A servo's last gear and its output shaft are one piece, which turns ±90° and carries 3.73 N m at stall plus 186 N sideways from the arm. Heights run up from its lower face. A 6 x 13 x 3.5 bearing on a fixed post fills the underside from 0; a 6 x 10 x 3 bearing starts at 9.9. An 11-tooth pinion, module 0.5, shift +0.6, drives it 3.09:1 from 11.25 mm away, with its teeth between 1.6 and 7. Above that, to 9.6, a wheel of radius 7.76 turns on the pinion's axis. A split sensor shaft, Ø3 with flats 2.1 across that spring in, reaches 5.7. Fixed stops for a tab 2.4 wide lie between 7.4 and 10, within radius 8.4. The arm needs 25 V teeth of Ø5.9 ending at 18.7, and an M3 thread. The housing limits the wheel to radius 8.85. Yearly need: 3,000.

The teeth carry 3.73/0.0085 = 439 N, so the piece is 16MnCr5, turned from both ends, hobbed and case-hardened, with both bearing seats ground. The ratio gives 34 teeth, 5 mm wide. A shift of -0.6 keeps the 11.25 mm centres and a Ø17.4 tip, inside the housing.

The Ø12.99 seat grips the lower bearing's outer ring and leaves a 0.9 mm wall in the Ø14.8 hub. Above the wheel, a Ø6.6 shoulder passes the neighbouring wheel with 0.19 mm to spare and ends at 9.8, for 0.1 mm of float under the upper bearing. That bearing slips onto a Ø5.99 journal.

A Ø5.3 neck, just under the spline's root, lets the broach run out. With the M3 hole inside, it is the weakest section: 3,730/26.2 = 142 MPa in torsion at stall.

The tab, 7.1 mm in radius, blends into the shoulder. A slot 2 mm wide grips the sensor's flats.

The part in FreeCAD (millimetres):

```python
"""Output gear."""

import math

import FreeCAD as App
import Part
from FreeCAD import Vector

LEAD_IN = 0.3
HOLE_BEVEL = 0.15
SHIFT = 0.6
PRESSURE_ANGLE = 20
FINE_BACKLASH = 0.01


class Gear:
    def __init__(self, module, teeth, shift, backlash):
        self.module = module
        self.teeth = teeth
        self.shift = shift
        self.backlash = backlash


WHEEL_4 = Gear(0.5, 34, -SHIFT, FINE_BACKLASH)
FACE_4 = 5
RING_RELIEF = 0.2
SPLINE_TEETH, SPLINE_D, SPLINE_ROOT, SPLINE_LAND = 25, 5.9, 5.35, 0.1
SHAFT_TOP, SPLINE_L, SPLINE_BEVEL = 18.7, 4.6, 0.5
HORN_TAP, HORN_TAP_DEPTH, HORN_CORE, HORN_CORE_DEPTH = 3, 6, 2.5, 7.5  # depths
HUB_D, HUB_H, SHOULDER_D, SHOULDER_R, SHOULDER_TOP, JOURNAL_TOP, NECK_D = 14.8, 1.6, 6.6, 0.3, 9.8, 12.9, 5.3
SOCKET_L, SOCKET_W, SOCKET_R, SOCKET_DEPTH = 3.6, 2, 0.8, 2.2
TAB_R, TAB_W, TAB_TOP, TAB_BLEND = 7.1, 2.4, 9.4, 2.6  # the stop tab
LOWER_BEARING_D, LOWER_BEARING_WIDTH, LOWER_BEARING_RELIEF = 13, 3.5, 10
BEARING_BORE, BEARING_SLIP, BEARING_GRIP = 6, 0.01, 0.01  # the outer rings are pressed (N7), the inner rings slip on (g6)
JOURNAL_D = BEARING_BORE - BEARING_SLIP
LOWER_SEAT_D = LOWER_BEARING_D - BEARING_GRIP

ORIGIN, X_AXIS, Z_AXIS = Vector(0, 0, 0), Vector(1, 0, 0), Vector(0, 0, 1)


def polar(radius, degrees):
    return Vector(radius * math.cos(math.radians(degrees)), radius * math.sin(math.radians(degrees)), 0)


def tip_d(gear):
    return gear.module * (gear.teeth + 2 + 2 * gear.shift)


def root_d(gear):
    return gear.module * (gear.teeth - 2.5 + 2 * gear.shift)


def flank(gear, outer, thinning):
    """Radius and half tooth angle where the round root ends, and at three places along the involute."""
    alpha, pitch = math.radians(PRESSURE_ANGLE), gear.module * gear.teeth / 2
    base, inner = pitch * math.cos(alpha), root_d(gear) / 2 + 0.25 * gear.module
    thickness = gear.module * (math.pi / 2 + 2 * gear.shift * math.tan(alpha)) - thinning
    involute = lambda a: math.tan(a) - a
    half = lambda r: math.degrees(thickness / (2 * pitch) + involute(alpha) - involute(math.acos(min(1, base / r))))
    start = max(base, inner + 0.1 * gear.module)
    return [(r, half(r)) for r in (inner, start, (start + outer) / 2, outer)]


def line(start, end):
    return Part.LineSegment(start, end).toShape()


def arc(start, middle, end):
    return Part.Arc(start, middle, end).toShape()


def ring(tooth, count):
    """A face bounded by the edges of one tooth, repeated around Z."""
    edges = [edge.rotated(ORIGIN, Z_AXIS, k * 360 / count) for k in range(count) for edge in tooth]
    return Part.Face(Part.Wire(edges))


def teeth(gear):
    """The outline of a spur gear, with a tooth on +X."""
    places, step = flank(gear, tip_d(gear) / 2, gear.backlash), 360 / gear.teeth
    (form, foot), (tip, _) = places[0], places[-1]
    rise, fall = [polar(r, -half) for r, half in places], [polar(r, half) for r, half in places[::-1]]
    tooth = [
        line(*rise[:2]),
        arc(*rise[1:]),
        arc(rise[-1], polar(tip, 0), fall[0]),
        arc(*fall[:3]),
        line(*fall[2:]),
        arc(fall[-1], polar(root_d(gear) / 2, step / 2), polar(form, step - foot)),
    ]
    return ring(tooth, gear.teeth)


def serration():
    """The outline of the output spline: straight flanks, with a flute on +X."""
    step, tip, root = 360 / SPLINE_TEETH, SPLINE_D / 2, SPLINE_ROOT / 2
    flute, floor = step / 2 - math.degrees(SPLINE_LAND / SPLINE_D), math.degrees(SPLINE_LAND / 2 / SPLINE_ROOT)
    tooth = [
        line(polar(tip, -flute), polar(root, -floor)),
        line(polar(root, -floor), polar(root, floor)),
        line(polar(root, floor), polar(tip, flute)),
        arc(polar(tip, flute), polar(tip, step / 2), polar(tip, step - flute)),
    ]
    return ring(tooth, SPLINE_TEETH)


def tab_outline():
    """The output gear's shoulder with the stop tab, which runs on past its turned end."""
    radius, side, end = SHOULDER_D / 2, TAB_W / 2, TAB_R + 1
    # Centre of the blend between the shoulder and the tab's side
    reach, cy = radius + TAB_BLEND, side + TAB_BLEND
    cx = math.sqrt(reach**2 - cy**2)
    on_shoulder = Vector(cx * radius / reach, cy * radius / reach, 0)
    on_side = Vector(cx, side, 0)
    inward = Vector(-cx / reach, -cy / reach - 1, 0)
    on_blend = Vector(cx, cy, 0) + inward * (TAB_BLEND / inward.Length)
    flip = lambda p: Vector(p.x, -p.y, 0)
    corner = Vector(end, side, 0)
    return Part.Face(Part.Wire([
        line(flip(corner), corner),
        line(corner, on_side),
        arc(on_side, on_blend, on_shoulder),
        arc(on_shoulder, Vector(-radius, 0, 0), flip(on_shoulder)),
        arc(flip(on_shoulder), flip(on_blend), flip(on_side)),
        line(flip(on_side), flip(corner)),
    ]))


def level(part, z):
    """The edges that lie flat at height z."""
    return [e for e in part.Edges if abs(e.CenterOfMass.z - z) < 0.001]


def seat(diameter, depth, bevel):
    """A flat-bottomed hole along -Z with a bevelled mouth, to be subtracted."""
    hole = Part.makeCylinder(diameter / 2, depth, Vector(0, 0, -depth))
    mouth = Part.makeCone(diameter / 2, diameter / 2 + bevel, bevel, Vector(0, 0, -bevel))
    return hole.fuse(mouth)


wheel_top, spline_r = HUB_H + FACE_4, SPLINE_D / 2

# Stop tab, with a round root
tab = tab_outline().translated(Vector(0, 0, wheel_top)).extrude(Vector(0, 0, TAB_TOP - wheel_top))
tab = Part.makeCylinder(TAB_R + 3, FACE_4, Vector(0, 0, HUB_H)).fuse(tab).removeSplitter()
tab = tab.makeFillet(SHOULDER_R, [e for e in level(tab, wheel_top) if e.BoundBox.XMax < TAB_R + 2])
tab = tab.common(Part.makeCylinder(TAB_R, TAB_TOP))

# Spline
spline = serration().translated(Vector(0, 0, SHAFT_TOP)).extrude(Vector(0, 0, -SPLINE_L))
bevel = Part.Face(Part.makePolygon([
    Vector(spline_r + 1, 0, SHAFT_TOP),
    Vector(spline_r - SPLINE_BEVEL, 0, SHAFT_TOP),
    Vector(spline_r + 1, 0, SHAFT_TOP - SPLINE_BEVEL - 1),
    Vector(spline_r + 1, 0, SHAFT_TOP),
]))
spline = spline.cut(bevel.revolve(ORIGIN, Z_AXIS, 360))

# Hub, wheel, shoulder, journal and the neck that the spline's broach runs out in
hub = Part.makeCylinder(HUB_D / 2, HUB_H)
wheel = teeth(WHEEL_4).translated(Vector(0, 0, HUB_H)).extrude(Vector(0, 0, FACE_4))
shoulder = Part.makeCylinder(SHOULDER_D / 2, SHOULDER_TOP)
journal = Part.makeCylinder(JOURNAL_D / 2, JOURNAL_TOP)
journal = journal.makeChamfer(LEAD_IN, level(journal, JOURNAL_TOP))
neck = Part.makeCylinder(NECK_D / 2, SHAFT_TOP - SPLINE_L)
gear = hub.multiFuse([wheel, tab, shoulder, journal, neck, spline]).removeSplitter()

gear = gear.cut(seat(HORN_TAP, HORN_TAP_DEPTH, HOLE_BEVEL).translated(Vector(0, 0, SHAFT_TOP)))
gear = gear.cut(Part.makeCylinder(HORN_CORE / 2, HORN_CORE_DEPTH, Vector(0, 0, SHAFT_TOP - HORN_CORE_DEPTH)))

# Lower bearing seat and sensor socket
gear = gear.cut(seat(LOWER_SEAT_D, LOWER_BEARING_WIDTH, LEAD_IN).rotated(ORIGIN, X_AXIS, 180))
gear = gear.cut(Part.makeCylinder(LOWER_BEARING_RELIEF / 2, LOWER_BEARING_WIDTH + RING_RELIEF))
socket = Part.makeBox(
    SOCKET_L, SOCKET_W, LOWER_BEARING_WIDTH + RING_RELIEF + SOCKET_DEPTH, Vector(-SOCKET_L / 2, -SOCKET_W / 2, 0)
)
socket = socket.makeFillet(SOCKET_R, [e for e in socket.Edges if e.BoundBox.ZLength > 1])
gear = gear.cut(socket)

result = gear.removeSplitter()
Part.show(result)
```
